- Job: one of two cross feet that carry a bench welding lathe. 160 a year.
- Datum: the middle line of the lathe's beam, which crosses the foot at right angles.
- On top: a steel pad, 110 mm along the beam and 126 mm across it, welded on with its underside 60 mm above the bench.
- The spindle's axis runs 380 mm in front of the datum, 195 mm above the bench, and carries up to 45 kg. The machine must stand upright before it is bolted down.
- At one foot, chuck jaws sweep past 33 mm beside the foot's middle line, almost down to the bench.
- That foot also has a 60 mm square tube welded to its side, 142 mm in front of the datum.
- Over that foot's rear end, 88 mm above the bench, hangs an electrical junction box. Its screwed-on lid reaches 138 mm behind the datum and ends 6.5 mm beside the foot's middle line; the box itself ends 13 mm beside it.
- Over the other foot's rear end passes a sheet steel tray for the cable chain, its underside 64 mm above the bench, from 75 to 188 mm behind the datum.
- Load: up to 3 kN down through the pad.
- Fixing: M10 bolts into the bench, tightened from above.
- Workshop floor conditions: spatter, dust, knocks in transport.

The pad's height gives 60 mm, and the jaws allow barely more than 60 mm of width, so a 60 x 60 x 3 mm square tube fits both. It lies flat on the bench, so the load only presses its side walls: 3,000/(2 × 3 × 126) = 4 MPa under the pad.

S235 welds readily to pad and side tube, and is sawn to length with no tooling. Powder coat follows welding.

The foot is 700 mm long. It ends 542 mm in front of the datum and 158 mm behind, so the work's weight falls 162 mm inside its front end.

Both ends are mitred at 35° from upright, which leaves 616 mm on top. That opens the tube above the bench bolts: each 11 mm hole lies 20 mm from the end, in the bottom wall only, while the top wall starts about 40 mm in. A socket goes straight down onto the two front bolts, and each of the four bolts clamps one wall instead of crushing the tube.

The third, at the rear of the foot by the chuck, lies too close to the junction box's lid: a socket for M10 is about 24 mm across and needs 12 mm beside the bolt's axis, and the lid leaves 6.5 mm. With the machine unplugged, the lid is taken off first; the box itself leaves 13 mm, so the socket then goes straight down.

The fourth, at the rear of the other foot, lies under the chain tray, which passes only 4 mm above the foot and keeps any socket off the bolt: as drawn, it can't be tightened from above. The tray's designer is therefore asked for a 30 mm hole over that bolt, 138 mm behind the datum and on the foot's middle line, before the machine is made. The hole will let the 24 mm socket through with 3 mm to spare all round. With the torch carriage run to the chuck's end, the chain leaves the hole free, and the socket can then go straight down through it.

The part in OpenSCAD (millimetres):

```openscad
// Foot. The origin is the tube's centre, 192 mm in front of the beam's middle line and 30 mm above the bench; y points to the rear, z up.

$fn = 96;

TUBE = 60;
TUBE_WALL = 3;
TUBE_R = 6;
FOOT_LENGTH = 700;
FOOT_MITRE = 35;
ANCHOR_D = 11;  // for M10 bench bolts
ANCHOR_INSET = 20;
eps = 0.01;

low = -TUBE / 2;
high = TUBE / 2;
front = -FOOT_LENGTH / 2;
back = FOOT_LENGTH / 2;
slope = TUBE * tan(FOOT_MITRE);
eps_slope = eps * tan(FOOT_MITRE);

module rounded_square(size, r) {
    offset(r = r) square(size - 2 * r, center = true);
}

module tube_section() {
    difference() {
        rounded_square(TUBE, TUBE_R);
        rounded_square(TUBE - 2 * TUBE_WALL, TUBE_R - TUBE_WALL);
    }
}

// Side view of the foot, running past the tube's top and bottom by eps
module mitred_side() {
    polygon([
        [front - eps_slope, low - eps],
        [back + eps_slope, low - eps],
        [back - slope - eps_slope, high + eps],
        [front + slope + eps_slope, high + eps]
    ]);
}

module foot() {
    difference() {
        intersection() {
            rotate([90, 0, 0])
                linear_extrude(FOOT_LENGTH + 2, center = true)
                    tube_section();
            rotate([90, 0, 90])
                linear_extrude(2 * TUBE, center = true)
                    mitred_side();
        }
        for (y = [front + ANCHOR_INSET, back - ANCHOR_INSET])
            translate([0, y, low - eps])
                cylinder(d = ANCHOR_D, h = TUBE_WALL + 2 * eps);
    }
}

foot();
```
